- Holds one end bearing of a seabed cutter drum in the boom, and half of its face seal.
- Datum: the drum's middle; x runs outward along its axis.
- Boom boss: bore 220 from x 635 to 765, with six M16 threads on a 250 circle. A ground shim, nominally 4, lies on its outer face.
- Spherical roller bearing 100 x 180 x 46, inner end at x 715. At the drum's left end it must be able to float 1.2 inward; at the right, the motor's end, a ring 1 thick lies in that room and locates the drum.
- The motor or end cover has a 180 spigot and shares the six screws.
- Face seal: rings meet at x 686.5; the housing needs a 152 lip and the seal maker's 10° ramp. The turning collar beside it is 200 across, and the shaft that runs on from it through the cartridge to the bearing is 115.
- A suction hood turns on the same axis, on a 220 journal at x 615 to 630.5, with up to 26 kN.
- Bearing load: up to 51 kN. Oil inside, gritty sea water outside.
- Two a year.

Everything here shares one axis, so a single turned piece keeps bearing, seal, motor spigot and hood journal true to each other. The journal and the seal's mouth run bare in sea water, which rules out painted steel; I turn it from 316 hollow bar.

The body is 219.92 across and slides into the boss. A flange of 284 x 20 sits on the shim, so grinding the shim shifts the whole cartridge: at the left that moves the seal housing to its gap, at the right it takes the bearing along and centres the drum. The bearing's middle, at x 738, lies inside the boss, and its load goes straight through the wall.

The 180 H7 bore runs on to the outer face and centres the motor as well. Its shoulder stands at 713.8, which leaves the 1.2 of float.

Inward, a nose with an 8 mm wall reaches to x 612. It is the hood's journal, and it shrouds the seal from stones with 2 mm round the collar. On a 15.5 wide bush the hood presses with about 8 MPa.

The part in FreeCAD (millimetres):

```python
"""Bearing cartridge. z is the brief's x: it starts at the drum's middle and runs outward along the axis."""

import math
import FreeCAD as App
import Part
from FreeCAD import Vector

DRUM_BOSS_X = (635, 765)
CARTRIDGE_D = 220
CARTRIDGE_CIRCLE = 250
CARTRIDGE_FLANGE = 284
JOURNAL_X = 612
JOURNAL_BORE = 204
STUB_SEAL_D = 115
BEARING_D = 180
BEARING_X = 715
BEARING_FLOAT = 1.2
SEAL_GAP = 3
SEAL_X = 686.5
SEAL_LIP, SEAL_ROOM, SEAL_RAMP, SEAL_DEPTH = 152, 153.2, 10, 15.5  # its housings: a lip keeps each toric ring in, and a ramp makes it load the faces
SEAL_SHIM_T = 4  # a shim under each cartridge is ground to measure, 1 to 7: the right one centres the drum, the left one sets its seal's gap within 0.3
CARTRIDGE_FACE = DRUM_BOSS_X[1] + SEAL_SHIM_T
COVER_X = CARTRIDGE_FACE + 20
CLEAR = {3: 3.2, 4: 4.5, 6: 6.6, 8: 9, 10: 11, 12: 13.5, 16: 17.5, 20: 22, 24: 26, 36: 39}


def polar(r, angle):
    return Vector(r * math.cos(math.radians(angle)), r * math.sin(math.radians(angle)), 0)


def ring_of(diameter, count, start=0):
    return [polar(diameter / 2, start + 360 * k / count) for k in range(count)]


def section(*corners):
    """Half the section of a round piece, from corners (diameter, z) or (diameter, z, chamfer)."""
    points, out = [Vector(corner[0] / 2, 0, corner[1]) for corner in corners], []
    for k, (point, corner) in enumerate(zip(points, corners)):
        near = (points[k - 1], points[(k + 1) % len(points)])
        out += [point + (other - point).normalize() * corner[2] for other in near] if len(corner) > 2 else [point]
    return Part.Face(Part.makePolygon(out + [out[0]]))


def holes(d, places, bottom, top):
    return [Part.makeCylinder(d / 2, top - bottom, place + Vector(0, 0, bottom)) for place in places]


CARTRIDGE_BOLTS = ring_of(CARTRIDGE_CIRCLE, 6)


def seal_housing(way):
    """Its corners from the mouth to the floor, which lies that way from the seal's faces."""
    floor = SEAL_ROOM - 2 * (SEAL_DEPTH - 5.5) * math.tan(math.radians(SEAL_RAMP))
    corners = ((SEAL_LIP, 0, 0.5), (SEAL_LIP, 1.5), (SEAL_ROOM, 2.1), (SEAL_ROOM, 5.5), (floor, SEAL_DEPTH))
    return [(d, SEAL_X + way * (SEAL_GAP / 2 + depth), *chamfer) for d, depth, *chamfer in corners]


housing, fit, shoulder = seal_housing(1), CARTRIDGE_D - 0.08, BEARING_X - BEARING_FLOAT
profile = section((JOURNAL_BORE, housing[0][1]), (JOURNAL_BORE, JOURNAL_X, 1), (fit, JOURNAL_X, 2), (fit, CARTRIDGE_FACE), (CARTRIDGE_FLANGE, CARTRIDGE_FACE), (CARTRIDGE_FLANGE, COVER_X, 1),
                  (BEARING_D, COVER_X, 2), (BEARING_D, shoulder), (160, shoulder), (160, shoulder - 3), (STUB_SEAL_D + 6, shoulder - 3), (STUB_SEAL_D + 6, housing[-1][1]), *housing[::-1])
part = profile.revolve(Vector(0, 0, 0), Vector(0, 0, 1), 360)
part = part.cut(holes(CLEAR[16], CARTRIDGE_BOLTS, CARTRIDGE_FACE - 1, COVER_X + 1))

result = part
Part.show(result)
```
